Six of these slide radially inward to hold the lid of a steam vessel against pressure. Radii are from the vessel's axis.

- Guide: oil-filled bronze, 12.2 mm bore, from radius 175 to 213.
- Lid skirt: radius 164 to 168, with a 12.5 mm hole. The lid may sit up to 2 mm high when locking starts, and the pin must draw it down.
- Flange: a 12.5 mm blind hole from radius 160 inward, 4.5 mm deep plus a drill point.
- Drive: a hardened 6.00 mm shank, square to the pin and fixed in it, moves from radius 200.3 (open) to 183 (locked).
- When open, the pin must clear the skirt, and its tail must stay within radius 219.
- Load when locked: the skirt pushes up with 3.1 kN.
- Damp, hot, wiped with ethanol.

Needed: 9,000 a year.

The pin is a beam. The skirt pushes at radius 166, between the flange and the guide's front edge. With 11.9 mm diameter the bending stress is about 74 MPa and the direct shear 3,100 / 111 = 28 MPa at most. 303 stainless stands that with a factor of about 3, resists the damp and turns quickly from bar.

The nose lies 28 mm ahead of the drive shank. Locked, it reaches radius 155, inside the flange's hole. Open, it stands at 172.3 and clears the skirt by 4.3 mm. At 45 mm long, the tail ends at radius 217.3.

Over its last 2.5 mm the nose narrows by 2 mm in radius. Resting 0.15 mm low in its guide, it can enter a hole that sits 2.1 mm high. As the full diameter follows, it draws the lid down to within about 0.5 mm: 0.3 mm is play in the skirt's hole, and 0.2 mm is the pin's own lift in guide and flange.

The shank is pressed into a cross hole of 5.97 mm. When locked, that hole lies inside the guide, behind the bent part of the pin. The tail has a 0.5 mm chamfer.

CAD program (CadQuery, mm):

```python
"""Lock pin. The tapered nose draws the lid down on its gasket.

z runs along the pin, from its tail at z = 0 to its nose, which points to the vessel's axis.
"""

import cadquery as cq

PIN_D = 12
PIN_L = 45
PIN_PLAY = 0.1
PIN_NOSE = 28
PIN_TAPER, PIN_TAPER_L = 2, 2.5
FOLLOWER_D = 6
FOLLOWER_SEAT = FOLLOWER_D - 0.03

r = (PIN_D - PIN_PLAY) / 2
pin = (
    cq.Workplane("XZ")
    .polyline([(0, 0), (r - 0.5, 0), (r, 0.5), (r, PIN_L - PIN_TAPER_L), (r - PIN_TAPER, PIN_L), (0, PIN_L)])
    .close()
    .revolve(360, (0, 0), (0, 1))
)
follower_seat = (
    cq.Workplane("XZ", origin=(0, 0, PIN_L - PIN_NOSE))
    .circle(FOLLOWER_SEAT / 2)
    .extrude(PIN_D / 2, both=True)
)

result = pin.cut(follower_seat)
```
